Please design the shaft that joins a toy windmill's gearbox to its rotor. Measure everything from its rear end.

- 0 to 7.9 mm: gearbox socket.
- 30.0 to 39.9 mm: plain acetal bearing, 6.25 mm bore.
- 40.1 to 49.9 mm: rotor hub.
- 50.1 to 59.9 mm: a gear, flush with the front end.

Socket, hub and gear have the kit's keyed hole: 6.1 mm round with four flats 5.3 mm apart. In two opposite corners, small ribs stand 5.95 mm apart and should grip lightly; a child pushes the parts on and off by hand. Between socket and bearing the shaft passes a 7 mm hole.

Torque reaches 0.11 N m either way when the rotor is held. Normal speed is 90 rpm, with a 40 g rotor on the front end. Indoor use, 20,000 a year.

The section follows from the holes: 6 mm across the corners and 5.2 mm across four flats. That leaves 0.1 mm of freedom on the flats, which carry the torque, and 0.05 mm of interference at the ribs. The corners run in the 6.25 mm bearing. Length is 60 mm, which fills the gear, and both ends have a 0.3 mm chamfer to find the holes.

I mould it in nylon with 30% glass, for stiffness in a slim shaft with its rotor overhung. A solid 6 mm bar would sink and bend as it cools, so a bore runs right through, 3.0 mm at the ends and about 2.7 mm in the middle, where two core pins meet. The wall stays near 1.1 to 1.2 mm behind the flats.

Taken as a 5.2 mm tube with a 3 mm bore, it sees 108 N mm / 24 mm³ = 4.5 MPa in torsion. The mould parts along the middle of two flats, so the parting line stays off the corners that run in the bearing.

The part in OpenSCAD (millimetres):

```openscad
// Axle, along z. z = 0 is the middle of its length: the rear end is at z = -30, the front end at z = 30.

$fn = 96;

eps = 0.01;
PIN_D = 6;
PIN_FLATS = 5.2;
LEAD_IN = 0.3;
AXLE_L = 60;
AXLE_BORE = 2.8;
BORE_DRAFT = 0.25;

// A plain keyed shank along z, a circle with four flats, with a lead-in at each tip.
module shank(length) {
    intersection() {
        hull() {
            cylinder(d = PIN_D, h = length - 2 * LEAD_IN, center = true);
            cylinder(d = PIN_D - 2 * LEAD_IN, h = length, center = true);
        }
        hull() {
            cube([PIN_FLATS, PIN_FLATS, length - 2 * LEAD_IN], center = true);
            cube([PIN_FLATS - 2 * LEAD_IN, PIN_FLATS - 2 * LEAD_IN, length], center = true);
        }
    }
}

// A round through hole, d across at both ends, that narrows toward the middle by its draft.
module bore(d, length, draft) {
    r = d / 2;
    end = length / 2;
    waist = r - end * tan(draft);
    rotate_extrude()
        polygon([
            [0, -end - eps], [r, -end - eps], [r, -end],
            [waist, 0],
            [r, end], [r, end + eps], [0, end + eps]
        ]);
}

difference() {
    shank(AXLE_L);
    bore(AXLE_BORE + 0.2, AXLE_L, BORE_DRAFT);
}
```
